- The inner plate of a helicopter's tail fin. It carries two formed skins, a tailplane on top and a guard rod below.
- Datum: middle of the four M8 boom bolts, which stand 57 mm apart fore and aft and 24 mm in height. Sizes are mm aft, mm up.
- Skins' leading edge, with chord: (171, -460) 115; (-76, -45) 226; (-76, 45) 226; (231, 700) 135.
- Tailplane: flat underside 712 up. Its four screws are 276 and 298 aft, 26 and 42 to the left of the plate's right face.
- Guard rod: 10 mm, its upper end at (196, -418), running down and aft at 30° from upright; it needs at least 45 mm of hold.
- Wind of 40 m/s from the side: about 200 N over the fin, and 35 N on the tailplane's end plates, 720 up.
- 12 a year.

A flat plate gives the skins a true middle plane and takes the boom bolts directly. I use 3 mm 5052, which welds and bends well.

About 121 N acts some 314 mm above the upper bolts, and the tailplane's 35 N some 708 mm above them. At the bolt holes the plate alone would see about 200 MPa, which is where 5052-H32 begins to yield.

Five windows save weight. They leave rims of 32 mm in front and 42 mm behind for the skins to sit on. At the lowest upper window, those rims alone would reach about 470 MPa and fail. So the skins must be bonded on before flight and share the bending.

The top edge is bent over to the left as a flange that reaches 54 mm from the right face. It takes the tailplane's four screws, which saves a bracket.

The guard rod lies in a slot 10 mm wide, which runs about 48 mm up from the plate's lower edge, and is welded along it. The plate is laser cut, bent, welded and painted. The faces to which the skins are bonded are masked and stay bare, or the bond would hold only as well as the paint.

The model, in FreeCAD:

```python
"""Fin core. x runs aft, y up, and z to the left from the plate's right face. The middle of the four boom bolts lies at x = 3253.5, y = 1310."""

import math
import FreeCAD as App
import Part
from FreeCAD import Vector

BOOM_Z = 1310
CLAMP_HOLE = 12
FIN_CLAMPS = (3225, 3282)
FIN = [(850, 3425, 115, 9), (1265, 3178, 226, 17), (1355, 3178, 226, 17), (2010, 3485, 135, 9)]
FIN_CORE = 3
FIN_TOP = 2022
PLANE_Y = 3488
PLANE_SCREWS = ((42, 26), (64, 26), (42, 42), (64, 42))
SPUR_AT, SPUR_LEAN, SPUR_D = (3450, 892), 30, 10
X, Y, Z = Vector(1, 0, 0), Vector(0, 1, 0), Vector(0, 0, 1)
SIDES = (1, -1)


def sin(degrees):
    return math.sin(math.radians(degrees))


def cos(degrees):
    return math.cos(math.radians(degrees))


def prism(points, low, high, r=0):
    """A polygon, from low to high along z, whose corners have the radius r."""
    corners = [Vector(p[0], p[1], low) for p in points]
    solid = Part.Face(Part.makePolygon(corners + corners[:1])).extrude(Z * (high - low))
    if r:
        upright = [e for e in solid.Edges if e.BoundBox.ZLength > (high - low) / 2]
        solid = solid.makeFillet(r, upright)
    return solid


def flange(a, length, width, t, r):
    """A flange that bends up from the upper edge of a sheet that lies from z = 0 to t. The edge runs from a along x."""
    centre = a + Z * (t + r)

    def spot(radius, turn):
        return centre + (Y * sin(turn) - Z * cos(turn)) * radius

    run = Z * length
    inner, outer = spot(r, 90), spot(r + t, 90)
    edges = [
        Part.Arc(spot(r, 0), spot(r, 45), inner).toShape(),
        Part.LineSegment(inner, inner + run).toShape(),
        Part.LineSegment(inner + run, outer + run).toShape(),
        Part.LineSegment(outer + run, outer).toShape(),
        Part.Arc(outer, spot(r + t, 45), spot(r + t, 0)).toShape(),
        Part.LineSegment(spot(r + t, 0), spot(r, 0)).toShape(),
    ]
    return Part.Face(Part.Wire(edges)).extrude(X * width)


def fin_bolts():
    return [(y, BOOM_Z + k * CLAMP_HOLE) for y in FIN_CLAMPS for k in SIDES]


(_, lead, chord, _), bend = FIN[-1], FIN_TOP - 6
outline = [*[(y + c, z) for z, y, c, _ in FIN], (lead + chord, bend), (lead, bend), *[(y, z) for z, y, _, _ in FIN[::-1]]]
core = prism(outline, 0, FIN_CORE)
core = core.fuse(flange(Vector(lead, bend, 0), 48, chord, FIN_CORE, 3)).removeSplitter()

cuts = []
for (z0, y0, c0, _), (z1, y1, c1, _), spans in (
    (*FIN[:2], [(0.24, 0.56), (0.62, 0.92)]),
    (*FIN[2:], [(0.06, 0.32), (0.36, 0.62), (0.66, 0.92)]),
):
    def spot(f, back):
        return y0 + (y1 - y0) * f + ((c0 + (c1 - c0) * f - 42) if back else 32), z0 + (z1 - z0) * f

    for a, b in spans:
        cuts.append(prism([spot(a, 0), spot(a, 1), spot(b, 1), spot(b, 0)], -1, FIN_CORE + 1, 12))

start = Vector(*SPUR_AT, 0)
heading = Vector(sin(SPUR_LEAN), -cos(SPUR_LEAN), 0)
across = Vector(cos(SPUR_LEAN), sin(SPUR_LEAN), 0)
slot = [start + heading * s + across * (k * SPUR_D / 2) for s, k in ((0, -1), (80, -1), (80, 1), (0, 1))]
cuts.append(prism(slot, -1, FIN_CORE + 1))

for x, y in fin_bolts():
    cuts.append(Part.makeCylinder(9 / 2, FIN_CORE + 2, Vector(x, y, -1), Z))
for y, x in PLANE_SCREWS:
    cuts.append(Part.makeCylinder(4.5 / 2, 7, Vector(PLANE_Y + y, FIN_TOP - 4, x), Y))

result = core.cut(cuts).removeSplitter()
Part.show(result)
```
